Needed: the upright of a stand that carries a polishing head over a machine table, forty a year. It stands on a base plate and bears a shelf 233 mm above it; both are held by M8 screws 60 mm to either side of the middle. Two ribs support it from behind at the same ±60 mm, each drawn on by one M8 screw at half height.

The head and shelf weigh up to 12 kg and hang 83 mm in front. A motor 42 mm in diameter passes through the upright at right angles, on its middle and 26 mm above the base plate; it is already in place when the stand is pushed in from the rear. The next stand's middle is 240 mm to the side, and midway between the two passes another such motor, at the same height.

A flat plate on edge does the job. I mill it from 15 mm aluminium tooling plate, 190 mm wide and 233 mm high, which leaves 50 mm to the next stand. The motor between them has 4 mm on either side, so the plate can't be much wider.

The motor needs a way through. An arch 52 mm wide and 52 mm high, open at the bottom, leaves 5 mm beside and above it. The corners have a 12 mm radius.

The arch makes the weakest section, two legs that are together 138 mm wide. The head's moment about the middle of the plate is 118 N x 90.5 mm = 10,700 N mm, and 138 x 15² / 6 = 5,175 mm³ gives 2.1 N/mm². Even without its ribs the plate would tilt by only about 0.7 mrad.

Lower and upper edge each have two M8 threads 17 mm deep, with 3.5 mm of wall beside them. The two screws for the ribs go through from the front, their heads sunk 9 mm.

CAD program (FreeCAD, mm):

```python
"""Stand."""

import math
import FreeCAD as App
import Part
from FreeCAD import Vector

BACK, UP = Vector(0, 1, 0), Vector(0, 0, 1)
DOWN = Vector(0, 0, -1)


def both(v):
    return (-v, v)


def grid(xs, ys, zs):
    """Every point with one of the given x, y and z; a single number stands for itself."""
    xs, ys, zs = (v if isinstance(v, (tuple, list, range)) else (v,) for v in (xs, ys, zs))
    return [Vector(x, y, z) for x in xs for y in ys for z in zs]


PITCH = {3: 0.5, 4: 0.7, 5: 0.8, 6: 1, 8: 1.25, 10: 1.5, 12: 1, 16: 2}  # M12 is the sensors' fine thread
CLEARANCE = {3: 3.4, 4: 4.5, 5: 5.5, 6: 6.6, 8: 9, 10: 11}
COUNTERBORE = {3: 6.5, 4: 8, 5: 9.5, 6: 11, 8: 14, 10: 18}
FRAME_Z, FRAME_H = 95, 770
FRAME_TOP = FRAME_Z + FRAME_H
TABLE_T = 15
TABLE_Z = FRAME_TOP + TABLE_T
STAND_ARCH = (52, 52)  # the gearmotor passes under the stand
STAND_T, STAND_W = 15, 190
SHELF_Z = 1128
GUSSET_X = 60
STAND_H = SHELF_Z - TABLE_Z - STAND_T


def rounds(points, way, d, length):
    return [Part.makeCylinder(d / 2, length, p, way) for p in points]


def cones(points, way, d0, d1, length):
    return [Part.makeCone(d0 / 2, d1 / 2, length, p, way) for p in points]


def clearance(points, way, size, depth, sunk=0):
    """Through holes for screws, counterbored by sunk."""
    holes = rounds(points, way, CLEARANCE[size], depth)
    if sunk:
        holes += rounds(points, way, COUNTERBORE[size], sunk)
    return holes


def tapped(points, way, size, depth):
    """Blind threads at their major diameter, with three pitches of core hole and the drill's point below."""
    pitch = PITCH[size]
    core, deep = round(size - pitch + 0.01, 1), depth + math.ceil(3 * pitch)
    holes = rounds(points, way, size, depth)
    holes += rounds(points, way, core, deep)
    holes += cones([p + way * deep for p in points], way, core, 0, 0.3 * core)
    return holes


wide, high = STAND_ARCH
stand = Part.makeBox(STAND_W, STAND_T, STAND_H, Vector(-STAND_W / 2, -STAND_T / 2, 0))

arch = Part.makeBox(wide, STAND_T, high, Vector(-wide / 2, -STAND_T / 2, 0))
corners = [e for e in arch.Edges
           if e.CenterOfMass.z > high - 0.01 and abs(e.CenterOfMass.x) > wide / 2 - 0.01]
arch = arch.makeFillet(12, corners)
stand = stand.cut(arch)

holes = tapped(grid(both(GUSSET_X), 0, 0), UP, 8, 17)
holes += tapped(grid(both(GUSSET_X), 0, STAND_H), DOWN, 8, 17)
holes += clearance(grid(both(GUSSET_X), -STAND_T / 2, STAND_H / 2), BACK, 8, STAND_T, sunk=9)
for hole in holes:
    stand = stand.cut(hole)

result = stand.removeSplitter()
Part.show(result)
```
